We need a terminal post that brings 1 A up through the rim of an acrylic base to a plug. Heights are from the rim's top face.

The post passes a 6.2 mm hole. Below, the hole opens into a slot 8.4 mm wide whose ceiling is at -14.5 mm. A flat link strip bears on the post's lower end at -16 mm, held by an M3 screw that enters 5 mm. On the rim sits a collar 7.5 mm high with a 5.9 mm bore, pressed onto the post. An O-ring, 6 x 1.5 mm, seals the post in an 8.4 mm seat just under the rim. The plug has an M3 stud 5 mm long and must seat on metal, not on the collar.

Leads push and pull with up to 15 N. Splashes of salty buffer are likely. Yearly need: 300.

The post has to conduct, take threads and resist turning while both screws are tightened. Free-cutting brass C360 from 8 mm hexagon bar does all three, with nickel plating against the splashes.

The bar's own hexagon is left as a foot 1.5 mm thick. It measures 9.2 mm across corners, so it cannot turn in the 8.4 mm slot, and it takes the upward pull of a lead against the slot's ceiling. The rest is turned to a plain 6 mm shank, which leaves 1.2 mm for the 1.5 mm O-ring cord: 20% squeeze.

The length is 24 mm: 1.5 of foot, 14.5 through the base, 7.5 for the collar and 0.5 proud, so that the plug lands on brass. Each end has a hole 7.5 mm deep with 6.5 mm of M3 thread, enough for the 5 mm that enters. A 0.4 mm chamfer leads the shank into the O-ring and collar.

CAD program (CadQuery, mm):

```python
"""Anode post. Its foot takes the link, its top the plug.

The post stands on z = 0, which is 16 mm below the rim's top face; RIM_Z, PAD_Z and POST_Z count from the bench.
"""

import math

import cadquery as cq

FOOT_H = 8
BASE_H = 22
TRAY_DEPTH = 4
SCREW_D = 3
SHANK_D = 6
SHANK_CHAMFER = 0.4
TERMINAL_HOLE = 7.5
WELD_STUD_L = 12
COLLAR_H = 7.5
POST_PROUD = 0.5
POST_AF = 8
POST_FOOT = 1.5
RIM_Z = FOOT_H + BASE_H
PAD_Z = RIM_Z - TRAY_DEPTH
POST_Z = PAD_Z - WELD_STUD_L
POST_L = RIM_Z + COLLAR_H + POST_PROUD - POST_Z

post = (
    cq.Workplane("XY")
    .polygon(6, POST_AF / math.cos(math.pi / 6))
    .extrude(POST_FOOT)
    .faces(">Z")
    .workplane()
    .circle(SHANK_D / 2)
    .extrude(POST_L - POST_FOOT)
    .faces(">Z")
    .edges()
    .chamfer(SHANK_CHAMFER)
    .faces("<Z")
    .workplane()
    .hole(SCREW_D, TERMINAL_HOLE)
    .faces(">Z")
    .workplane()
    .hole(SCREW_D, TERMINAL_HOLE)
)

result = post
```
